A glass flask stands on foam in a thin steel casing. Your part holds its top steady, keeps glass off metal and covers the casing's raw edge. Take that edge as zero.

The casing is Ø124 outside with a bore of Ø123.2. From 6 to 9 below the edge a groove bulges inwards by 0.6. The glass is Ø115 and straight up to the edge, then rounds inwards to a crown 6 above it. A loose ring of Ø120 lies on that crown, and you must stay below it.

The flask goes in first and your part follows from above, by hand. It must hold without glue and come out again when a flask breaks. Glass diameters vary by some tenths. Expect −10 to +60 °C and spilt solvent or nitrogen now and then. 300 a year.

Only something soft can take up the spread of glass diameters, so this is EPDM rubber of 40 Shore A, compression moulded in a simple two-part tool.

The section is an L. Its leg goes 11 down between glass and steel, where the gap is 4.1. Free, it is 5.2 thick: 0.8 of squeeze on the glass and 0.25 on the steel, a fifth in all. That friction holds it without glue, and it can still be pulled.

From 6 below the edge the leg steps in by 0.6 to follow the casing's groove, so the steel squeezes it by 0.25 there too. Chamfers of 1 mm at the foot lead it in, and it is pressed in wet.

The lip covers the steel edge and reaches Ø129. It is 3 high, which leaves 3 under the loose ring, and its outer corner is bevelled by 2.5. The tool parts at the lip, so flash stays off the gripping faces.

The part in OpenSCAD (millimetres):

```openscad
// Mounting ring. The lip lies on the shell's edge at z = 0; the leg is squeezed between glass and shell, and steps in at the groove.

$fn = 256;

CASE_R = 62;
GROOVE_DEPTH = 0.6;
GROOVE_FROM_END = 6;
SHEET = 0.38;  // stock gauge
CASE_IN_R = CASE_R - SHEET;
FLASK_R = 57.5;
RUBBER_R = 64.5;
RUBBER_LIP = 3;
RUBBER_BEVEL = 2.5;
RUBBER_LEG = 11;
RUBBER_LEAD = 1;
// together a fifth of the leg, which is drawn unsqueezed
GLASS_SQUEEZE = 0.8;
SHELL_SQUEEZE = 0.25;

inside = FLASK_R - GLASS_SQUEEZE;
outside = CASE_IN_R + SHELL_SQUEEZE;
toe = outside - GROOVE_DEPTH;

module section() {
    polygon([
        [inside, RUBBER_LEAD - RUBBER_LEG],
        [inside + RUBBER_LEAD, -RUBBER_LEG],
        [toe - RUBBER_LEAD, -RUBBER_LEG],
        [toe, RUBBER_LEAD - RUBBER_LEG],
        [toe, -GROOVE_FROM_END],
        [outside, RUBBER_LEAD - GROOVE_FROM_END],
        [outside, 0],
        [RUBBER_R, 0],
        [RUBBER_R, RUBBER_LIP - RUBBER_BEVEL],
        [RUBBER_R - RUBBER_BEVEL, RUBBER_LIP],
        [inside, RUBBER_LIP]
    ]);
}

rotate_extrude() section();
```
